Close the end of a drone's right wing and bring it to a clean point. The wing stops with a chord of 120 mm, 13.5 mm thick at most over its two 0.8 mm skins, with 10 % thickness and slight camber. The skins' inner faces are free for 12 mm from their end. The leading edge sweeps back strongly here and should run on smoothly. The tip may add up to 100 mm of span. Lift on it is only a few newtons, but it is the first thing to touch a door frame or the grass. One is needed per aircraft, 30 a year.

Here the outline curves in to a point within a hand's width, too tightly for two thin skins to meet neatly. A separate piece in sintered nylon solves that without a mould, and nylon takes knocks well.

It adds 73 mm of span. The chord falls from 120 mm to 17 mm as the leading edge runs on backward, and the outside continues the skins flush.

A tongue 12 mm long fits between the skins with 0.1 mm for glue on each face, so the joint is bonded above and below. It stops 20 mm short of the trailing edge, where the skins close on each other.

Inside, the piece is hollow with 1.8 mm walls, which thin to 0.9 mm in the tongue, and open toward the wing so that the powder comes out. The first 9 mm behind the leading edge and the last 25 mm at the point stay solid, because these take the knocks.

The part in FreeCAD (millimetres):

```python
"""Right wing tip. A piece of its own"""

import math
import FreeCAD as App
import Part
from FreeCAD import Vector


class Panel:
    def __init__(self, rows, camber, thickness):
        self.rows = rows  # rows: x, leading edge, trailing edge
        self.camber = camber
        self.thickness = thickness


GLUE = 0.1  # bond line
SPAN = 3500
CHORD = 305
SKIN = 0.8
NACELLE_X, KEEL_HALF = 592, 24
OUTER_ROOT = NACELLE_X + KEEL_HALF + 1
OUTER_LENGTH, WING_TIP_SEAM, TIP_TONGUE = SPAN / 2 - OUTER_ROOT, 1060, 12
OUTER = Panel(((0, 0, CHORD), (200, 14, CHORD), (400, 38, CHORD), (600, 68, CHORD), (800, 103, CHORD), (950, 143, CHORD),
               (WING_TIP_SEAM, 185, CHORD), (1100, 216, 303), (1122, 246, 299), (OUTER_LENGTH, 276, 293)), 0.025, 0.1)
RIB_END = 285


def spaced(start, stop, step):
    count = max(math.ceil(abs(stop - start) / step), 2)
    return [start + (stop - start) * k / count for k in range(count + 1)]


def handed(part, hand):
    """The piece as drawn, or its mirror image for the other side."""
    return part if hand > 0 else part.mirror(Vector(0, 0, 0), Vector(1, 0, 0))


def blend(rows, at):
    """The rows' values at a place, on curves that pass through them and never overshoot."""
    k = min(max(sum(row[0] <= at for row in rows) - 1, 0), len(rows) - 2)
    step = rows[k + 1][0] - rows[k][0]
    t = (at - rows[k][0]) / step
    values = []
    for column in range(1, len(rows[0])):
        rates = [(b[column] - a[column]) / (b[0] - a[0]) for a, b in zip(rows, rows[1:])]
        slopes = [rates[0], *(2 * p * q / (p + q) if p * q > 0 else 0 for p, q in zip(rates, rates[1:])), rates[-1]]
        values.append((1 + 2 * t) * (1 - t) ** 2 * rows[k][column] + t * t * (3 - 2 * t) * rows[k + 1][column]
                      + t * (1 - t) * step * ((1 - t) * slopes[k] - t * slopes[k + 1]))
    return values


def spline(points):
    """A curve through the points, with evenly spaced parameters."""
    curve = Part.BSplineCurve()
    curve.interpolate(Points=points, Parameters=[float(k) for k in range(len(points))])
    return curve


def closed(first, second):
    """Two curves that run the same way, joined at both ends."""
    pairs = ((first.StartPoint, second.StartPoint), (first.EndPoint, second.EndPoint))
    ends = [Part.LineSegment(a, b).toShape() for a, b in pairs if (a - b).Length > 1e-5]
    return Part.Wire([first.toShape(), *ends[-1:], second.toShape(), *ends[:-1]])


def foil_point(panel, x, s, side, out):
    """A point at the share s of the chord, that far outside the skin's inner face."""
    nose, tail = blend(panel.rows, x)

    def inner(root):
        f = root * root
        half = 5 * panel.thickness * (0.2969 * root - 0.126 * f - 0.3516 * f ** 2 + 0.2843 * f ** 3 - 0.1036 * f ** 4)  # NACA four-digit
        return Vector(x, nose + SKIN, 0) + Vector(0, f, panel.camber * f * (1 - f) * (5.6 - 3.2 * f) + side * half) * (tail - nose - SKIN)

    along = inner(s ** 0.5 + 1e-4) - inner(s ** 0.5 - 1e-4)
    along.normalize()
    return inner(s ** 0.5) + Vector(0, -along.z * (1 - s ** 4), along.y) * (side * out)


def foil_share(panel, x, y, side, out):
    low, high = 0, 1
    for _ in range(30):
        middle = (low + high) / 2
        low, high = (middle, high) if foil_point(panel, x, middle, side, out).y < y else (low, middle)
    return high


def foil_z(panel, x, y, side, out=SKIN):
    return foil_point(panel, x, foil_share(panel, x, y, side, out), side, out).z


def foil_edge(panel, x, side, out, to=None):
    """The upper or lower curve, from the leading edge to y = to."""
    last, count = foil_share(panel, x, to, side, out) if to else 1, 14
    return spline([foil_point(panel, x, last * (k / count) ** 2, side, out) for k in range(count + 1)])


def foil_wire(panel, x, out, to=None):
    return closed(foil_edge(panel, x, 1, out, to), foil_edge(panel, x, -1, out, to))


def loft(sections):
    return Part.makeLoft(sections, True, False, False, 8)


def foil(panel, x0, x1, out, to=None, step=40):
    return loft([foil_wire(panel, x, out, to) for x in spaced(x0, x1, step)])


def foil_room(panel, x0, x1, wall, to):
    """The room inside a printed tip, from behind its solid nose to y = to."""
    sections = []
    for x in spaced(x0, x1, 12):
        start = blend(panel.rows, x)[0] + 9
        sections.append(closed(*(spline([Vector(x, y, foil_z(panel, x, y, side, SKIN - wall)) for y in spaced(start, to, (to - start) / 5.5)])
                                 for side in (1, -1))))
    return loft(sections)


hand = -1

tip = foil(OUTER, WING_TIP_SEAM, OUTER_LENGTH, SKIN, step=5)
tip = tip.fuse(foil(OUTER, WING_TIP_SEAM - TIP_TONGUE, WING_TIP_SEAM + 1, -GLUE, RIB_END))
tip = tip.cut(foil_room(OUTER, WING_TIP_SEAM - TIP_TONGUE - 1, 1108, 1.8, RIB_END - 6))

result = handed(tip, hand)
Part.show(result)
```
